A robot's turntable has a slot through which cables rise, and only part of it is used; the rest must be closed against dirt and dropped screws, and the cables kept from chafing there. Seen from above, with angles from the front about the turntable's axis, the slot runs from 199° to 232° between radii of 152 and 200 mm. The cables come up in a 48 mm bundle at 226°, radius 176 mm. Three M5 threads lie at radius 256 mm, 187° and 209°, and at radius 214 mm, 198°. A motor housing of 145 mm radius stands inside, and the rim is at 270 mm. The cover carries no load. 800 a year.

With no load to carry, 2 mm DC01 sheet is enough, laser-cut and bent once. The shape is a ring sector from 152 to 268 mm radius and from 182° to 214°. It closes the unused part of the slot up to 214°, about 4° short of the cable bundle. That leaves a gap at least 12 mm wide beside the bundle, through which dirt and small screws could fall. A 15 mm thick piece of closed-cell foam, hollowed to fit round the bundle and cut 2 mm oversize, is therefore pressed into the slot there, flush with the turntable's face, before the cover goes on. It reaches 20 mm under the sheet, where double-sided tape holds it, so that it can't work loose and drop through. The model doesn't include this foam.

All three screws sit beyond the slot's outer edge, on solid metal, in 5.5 mm holes. The sheet therefore reaches almost to the rim.

A cut edge at 214° would face the cables. There a 42 mm wide lip is folded up by 90° with a 2 mm inside radius and a 30 mm leg. Its smooth face stands upright, 8.6 mm clear of the bundle. Folded by only 70°, the lip would lean toward the cables: its top cut edge would stand 14 mm past the fold, 1.4 mm over the bundle's side, and a cable that strays that way would rub on the edge. The lip is narrower than the sector, so the bend ends clear of the inner edge. Powder coating covers the cut edges.

CAD program (build123d, mm):

```python
"""Slot cover. Covers the spare half of the cable slot; its upturned lip shields the leads."""

import math
from build123d import *

CLEAR = {3: 3.4, 4: 4.5, 5: 5.5, 6: 6.6, 8: 9, 10: 11, 12: 13.5, 20: 22}


def polar(r, angle):
    return r * math.cos(math.radians(angle)), r * math.sin(math.radians(angle))


def folded(a, b, thickness, radius, leg, angle=90, at=Plane.XY):
    """A flange that is folded up from the edge a-b of a sheet on a plane; the sheet lies to the left of a-b."""
    a, b = at.from_local_coords(a), at.from_local_coords(b)
    along = (b - a).normalized()
    section = Plane(a, along.cross(at.z_dir), -along)
    inner, outer, centre = radius, radius + thickness, Vector(0, radius + thickness)
    on_bend = lambda r, turn: centre + Vector(*polar(r, turn - 90))
    tip = Vector(*polar(leg, angle))
    edges = [Edge.make_three_point_arc(*(on_bend(r, turn) for turn in (0, angle / 2, angle))) for r in (inner, outer)]
    ends = [on_bend(inner, angle), on_bend(inner, angle) + tip, on_bend(outer, angle) + tip, on_bend(outer, angle)]
    edges += [Edge.make_line(p, q) for p, q in [*zip(ends, ends[1:]), (on_bend(inner, 0), on_bend(outer, 0))]]
    return Solid.extrude(section * Face(Wire(edges)), b - a)


def sector(r0, r1, a0, a1):
    arcs = [Edge.make_three_point_arc(*(polar(r, a) for a in turn)) for r, turn in ((r1, (a0, (a0 + a1) / 2, a1)), (r0, (a1, (a0 + a1) / 2, a0)))]
    return Face(Wire([arcs[0], Edge.make_line(polar(r1, a1), polar(r0, a1)), arcs[1], Edge.make_line(polar(r0, a0), polar(r1, a0))]))


COVER_R, COVER_ANGLES, COVER_SEAT = (152, 268), (182, 214), 17
COVER_SCREWS = [Vector(*polar(r, a), COVER_SEAT) for r, a in ((256, 187), (256, 209), (214, 198))]

(r0, r1), (a0, a1) = COVER_R, COVER_ANGLES
with BuildPart() as cover:
    with BuildSketch():
        add(sector(r0, r1, a0, a1))
        with Locations([(spot.X, spot.Y) for spot in COVER_SCREWS]):
            Circle(CLEAR[5] / 2, mode=Mode.SUBTRACT)
    extrude(amount=2)
    # The lip is upright, so that the cables meet its smooth face; foam taped under the sheet closes the slot from here to them
    add(folded(polar(r0 + 46, a1), polar(r0 + 4, a1), 2, 2, 30, 90))

result = cover.part
```
